Between the stepped manuals of an organ, a rail closes the gap and supports the front edges of two panels, which rest on it at x 143, z 105.5 (mm; x back from the lower key fronts, y toward the bass, z up from the stand). It spans wooden cheeks at y 95 and −863 and is lowered in from above, past a steel bracket on each cheek. The brackets' front faces are at x 144.2, from z 76 to 102, reaching 22 mm in from the cheek, with an M3 nut at z 89.25, y 82 and −850. Lower black keys end at x 140 and white key tops lie at z 70; pressed upper keys come down to z 107.6 at x 163. A hand on the bass-side panel can load the rail with 60 N at y −29. The maker needs 600 a year.

The rail must stay straight over 932 mm between two screws, in a slot only a few millimetres larger than itself. I fold it from 1.2 mm DC01 steel as a channel: a 32.5 mm face, a 20 mm top flange and a 10 mm lower one. It is laser cut, bent and powder coated.

The section has a second moment of about 11,000 mm⁴, so 60 N at y −29 bends it about 0.2 mm. The face stands 3 mm behind the black keys, the lower flange 3 mm above the white ones, and the top flange about 2 mm under a pressed upper key.

The lower flange is cut away for 23.5 mm at each end. Without that it would catch on the brackets as the rail is lowered. The rail is 957 mm long, 0.5 mm short of each cheek, and one 3.6 mm hole at each end takes its screw.

The part in FreeCAD (millimetres):

```python
"""Middle rail."""

import FreeCAD as App
import Part
from FreeCAD import Vector

T, R = 1.2, 1.2  # thickness, inside radius
BEND = T + R
M3_CLEAR = 3.6
BASS_END, TREBLE_END = 95, -863  # inner faces of the cheeks
ENDS = (BASS_END, TREBLE_END)
WIDTH = BASS_END - TREBLE_END
END_PLAY = 0.5
RAIL_X, RAIL_BOTTOM, RAIL_TOP, RAIL_DEPTH = 143, 73, 105.5, 20
CLEAT_LEG = 22
CLEAT_NUT = 13
RAIL_SEATS = [(y, (RAIL_BOTTOM + RAIL_TOP) / 2) for y in (BASS_END - CLEAT_NUT, TREBLE_END + CLEAT_NUT)]


def long_edges(shape, x):
    return [e for e in shape.Edges if e.Length > WIDTH / 2 and abs(e.CenterOfMass.x - x) < 0.01]


profile = [
    (RAIL_X + RAIL_DEPTH, RAIL_TOP),
    (RAIL_X, RAIL_TOP),
    (RAIL_X, RAIL_BOTTOM),
    (RAIL_X + 10, RAIL_BOTTOM),
    (RAIL_X + 10, RAIL_BOTTOM + T),
    (RAIL_X + T, RAIL_BOTTOM + T),
    (RAIL_X + T, RAIL_TOP - T),
    (RAIL_X + RAIL_DEPTH, RAIL_TOP - T),
]
points = [Vector(x, BASS_END - END_PLAY, z) for x, z in profile]
rail = Part.Face(Part.makePolygon(points + points[:1])).extrude(Vector(0, -(WIDTH - 2 * END_PLAY), 0))
rail = rail.makeFillet(R, long_edges(rail, RAIL_X + T))
rail = rail.makeFillet(BEND, long_edges(rail, RAIL_X))

# the lower flange passes the cleats
notches = [
    Part.makeBox(
        2 * RAIL_DEPTH, 2 * CLEAT_LEG + 4, 2 * (BEND + T),
        Vector(RAIL_X - RAIL_DEPTH, y - CLEAT_LEG - 2, RAIL_BOTTOM - BEND - T),
    )
    for y in ENDS
]
holes = [
    Part.makeCylinder(M3_CLEAR / 2, 10, Vector(RAIL_X - 5, y, z), Vector(1, 0, 0))
    for y, z in RAIL_SEATS
]

result = rail.cut(notches + holes)
Part.show(result)
```
